A laser scanner on a robot vacuum turns at 330 rpm on this part, driven by a 1.5 mm rubber cord from a 2,000 rpm motor whose grooved pulley carries the cord on a 10 mm pitch circle. Heights are from the bearing's lower face: the bearing is 26 mm outside and 5 high, its 19.9 mm inner ring standing still; the cord's centre runs at 2.6; fixed encoder teeth stand at radius 20.4 to 21.6, up to 2. The scanner's board lies at 10, with two 2.2 mm screws 20 either side of the axis and 8 behind it; its sensing fork, 7 x 4 mm, reaches down to 0 at 21 behind the axis, and a 9 mm coil core passes through the middle. Torque is about 6 mN m, and 50,000 are needed yearly.

From 2,000 to 330 rpm is 6:1, so the cord must run on a 60 mm pitch circle here. With a 1.5 mm cord that makes the rim 58.5 mm across, and the rim itself is the pulley.

The motor's groove already guides the cord, so the rim is smooth, with a flange only below. The mould parts at that flange, and the cord runs on no seam.

It is one ABS moulding: a 1.5 mm plate with the rim outside and a bearing seat inside. The seat is 26.08 mm at its land, which leaves a thin film for adhesive; at 6 mN m a press fit isn't needed, and it could distort the thin bearing. The middle is open to 23 mm, clear of the still inner ring and the coil.

Under the plate the encoder teeth have 3 mm of air. A 9 x 5 mm slot lets the sensing fork through, and two bosses carry the board at its height.

The part in build123d (millimetres):

```python
"""Turntable. Its rim is the belt's pulley. The bearing's lower face is at z = 62, and -x is behind the axis."""

from build123d import *

def both(*places):
    """Each place on the left and on the right."""
    return [(x, side * y) for x, y in places for side in SIDES]


SIDES = (-1, 1)  # left, right
DEEP_DRAFT = 0.6
THIN_COVE = 0.8
ROOT = 0.6
SMALL_PILOT = 1.75
SMALL_BOSS = 4.6
SMALL = (SMALL_BOSS, SMALL_PILOT)
SEAT_LAND = 2.9
BOND = 0.08
LIDAR_Z = 59
TABLE_R = 29.25
TABLE_TOP = 68.5
HEAD_SCREWS = both((-8, 20))
MODULE_Z = 72


def rect(x0, x1, y0, y1, r=0):
    with BuildSketch() as outline:
        with Locations(((x0 + x1) / 2, (y0 + y1) / 2)):
            RectangleRounded(abs(x1 - x0), abs(y1 - y0), r) if r else Rectangle(abs(x1 - x0), abs(y1 - y0))
    return outline.sketch


def rects(places, length, width, r=0):
    return Sketch([rect(x - length / 2, x + length / 2, y - width / 2, y + width / 2, r).face() for x, y in places])


def discs(places, d):
    return Sketch([Face(Wire.make_circle(d / 2, Plane(origin=(*at, 0)))) for at in places])


def poly(*points, r=0):
    turn = sum(a[0] * b[1] - b[0] * a[1] for a, b in zip(points, points[1:] + points[:1]))
    with BuildSketch() as outline:
        Polygon(*(points if turn > 0 else points[::-1]), align=None)
        if r:
            fillet(outline.vertices(), r)
    return outline.sketch


def prisms(outline, z0, z1, angle=0, on=Plane.XY):
    """The outline from z0 to z1, drafted so that it narrows toward z1."""
    solids = []
    for face in outline.faces():
        solid = Solid.extrude(Pos(0, 0, z0) * face, (0, 0, z1 - z0))
        if angle:
            walls = [f for f in solid.faces() if abs(f.normal_at().Z) < 0.01]
            solid = solid.draft(walls, Plane(origin=(0, 0, z0), z_dir=(0, 0, z1 - z0)), angle)
        solids.append(on.location * solid)
    return solids


def pocket(outline, z0, z1, angle=0, on=Plane.XY):
    add(prisms(outline, z0, z1, angle, on), mode=Mode.SUBTRACT)


def features(*groups, mode=Mode.ADD):
    """Several features in one step."""
    add([solid for group in groups for solid in group], mode=mode)


def corners(shape, z=None, hollow=True):
    """The sharp edges that lie in a shape's hollows, or those that stand out; with z, only those on that level."""
    sides = {}
    for face in shape.faces():
        for edge in face.edges():
            if z is None or all(abs((edge @ t).Z - z) < 0.001 for t in (0, 0.5, 1)):
                sides.setdefault(edge, []).append((face.normal_at(edge @ 0.5), edge % 0.5))
    turn = lambda one, other: one[0].cross(one[1]).dot(other[0]) * (1 if hollow else -1)
    return ShapeList(edge for edge, pair in sides.items() if len(pair) == 2 and turn(*pair) > 0.5)


def bosses(*rows, on=lambda post: [post]):
    """Screw bosses with pilot holes, which here go right through the plate; each row is (places, root z, tip z, depth of the hole, (size at the tip, pilot)). on gives each its root."""
    features(*(on(post) for places, root, tip, _, (d, _) in rows for post in prisms(discs(places, d), tip, root, -DEEP_DRAFT)))
    features(*(prisms(discs(places, pilot + 0.08), tip, tip + (depth if root > tip else -depth), DEEP_DRAFT) for places, root, tip, depth, (_, pilot) in rows), mode=Mode.SUBTRACT)


def small_bosses(places, root, tip, depth=6):
    bosses((places, root, tip, depth, SMALL))


def turned(*profile, at=(0, 0), r=0):
    """An (r, z) profile revolved about an upright axis."""
    return Pos(*at) * Solid.revolve(Plane.XZ.location * poly(*profile, r=r).face(), 360, Axis.Z)


BEARING_Z = LIDAR_Z + 3

under = BEARING_Z + 5
with BuildPart() as table:
    add(turned((11.5, under), (13 + BOND / 2, under), (13 + BOND / 2, under - SEAT_LAND), (13.3, BEARING_Z), (14.6, BEARING_Z), (14.7, under), (TABLE_R - 1.7, under), (TABLE_R - 1.6, BEARING_Z + 0.4),
               (TABLE_R + 1.6, BEARING_Z + 0.4), (TABLE_R + 1.6, BEARING_Z + 1.4), (TABLE_R, BEARING_Z + 1.6), (TABLE_R - 0.06, TABLE_TOP), (11.5, TABLE_TOP)))
    fillet(corners(table.part, under).sort_by(SortBy.RADIUS)[1:], THIN_COVE)  # not the bearing's shoulder
    small_bosses(HEAD_SCREWS, TABLE_TOP - 1, MODULE_Z, 6)
    fillet(corners(table.part, TABLE_TOP), ROOT)
    pocket(rects([(-21, 0)], 9, 5), under, TABLE_TOP)

result = table.part
```
